- Seals a connector base to a motor's body (IP67), and guards the leads where they pass through.
- Datum: centre of the base; x along the motor, y across.
- Gap between the two flat seats: 1 mm, set by four feet of 6.5 mm at x ±7.5, y ±12.7. An M3 screw runs through each foot and must seat it firmly.
- Common flat area: 44 mm along x, 37.2 mm across.
- The base's underside has open 5 mm core holes at x and y ±15.9, which the seal line must not cross.
- Lead opening in the body: 18 x 17 mm, corners 4.5 mm, centred at x 7.5, with milled edges, through a wall of 3.6 mm in the middle and 4 mm at the sides. The base's opening is slightly larger and 3.3 mm deep.
- Earth terminal: 10 mm pad at x -10.5, its lug reaching 8.2 mm toward +y. It stands through the gap.
- 12,000 a year.

A flat gasket over the whole seat would take so much force that the M3 screws might not bring the feet down. So only a narrow bead seals: 1.6 mm wide and 1.25 mm thick, squeezed 20% in the 1 mm gap. A 0.8 mm web, thinner than the gap, ties the rest together without load.

The bead measures 43 x 36.4 mm. Its corners are cut off by 12.1 mm, which keeps it inside the four core holes; a plain rectangle would run across them. Holes of 6.8 mm clear the feet, and a window clears the earth pad and its lug.

A collar with a wall of about 1 mm lines the lead opening and reaches 2.7 mm into both parts, so the leads bear on rubber where they cross the joint. It ends 0.9 to 1.3 mm short of the far edge in the body and 0.6 mm short of that in the base, so both edges stay bare and must be deburred.

Bead, web and collar are one piece of NBR, pressed and cured in a shut mould. Die-cut sheet could give neither the bead nor the collar.

The model, in CadQuery:

```python
"""Base gasket. A narrow bead seals the base; a thin web ties it to the grommet that lines the lead slot."""

import math

import cadquery as cq

LEAD_SLOT_AT, LEAD_SLOT_L, LEAD_SLOT_W, LEAD_SLOT_R = 7.5, 18, 17, 4.5  # from the base's centre
EARTH_AT = -10.5
EARTH_PAD_D = 10
BASE_SCREW_PITCH = (15, 25.4)
BASE_GASKET = (43, 36.4)
FOOT_D, FOOT_PLAY, COLLAR_T, COLLAR_L = 6.5, 0.3, 1, 3.2  # the base's feet and the gasket's grommet
BEAD_W, BEAD_T, BEAD_CORNER, GASKET_WEB = 1.6, 1.25, 12.1, 0.8  # only the bead is squeezed, with 500 N, so the screws seat the feet
LUG_REACH = 6.3
LUG_BARREL_D = 3.8
EARTH_PLAY = 1.2


def rim(inset):
    """The gasket's outline, drawn in by inset all round."""
    length, width = BASE_GASKET
    return (
        cq.Workplane("XY")
        .box(length - 2 * inset, width - 2 * inset, BEAD_T)
        .edges("|Z")
        .chamfer(BEAD_CORNER - inset * (2 - math.sqrt(2)))
        .edges("|Z")
        .fillet(2 * BEAD_W - inset)
    )


def earth_window():
    """Room round the body's earth pad and its lug."""
    width = EARTH_PAD_D + EARTH_PLAY
    length = EARTH_PAD_D / 2 + LUG_REACH + LUG_BARREL_D / 2 + EARTH_PLAY
    return (
        cq.Workplane("XY")
        .center(EARTH_AT, (length - width) / 2)
        .slot2D(length, width, 90)
        .extrude(BEAD_T, both=True)
    )


def lead_slot(inset):
    return (
        cq.Workplane("XY")
        .center(LEAD_SLOT_AT, 0)
        .box(LEAD_SLOT_L - 2 * inset, LEAD_SLOT_W - 2 * inset, 2 * COLLAR_L)
        .edges("|Z")
        .fillet(LEAD_SLOT_R - inset)
    )


hollow = rim(BEAD_W).translate((0, 0, (GASKET_WEB + BEAD_T) / 2))
feet = (
    cq.Workplane("XY")
    .rarray(*BASE_SCREW_PITCH, 2, 2)
    .circle((FOOT_D + FOOT_PLAY) / 2)
    .extrude(BEAD_T, both=True)
)

gasket = (
    rim(0)
    .cut(hollow)
    .cut(hollow.mirror("XY"))
    .cut(earth_window())
    .cut(feet)
    .union(lead_slot(0.05))
    .cut(lead_slot(COLLAR_T))
)

result = gasket
```
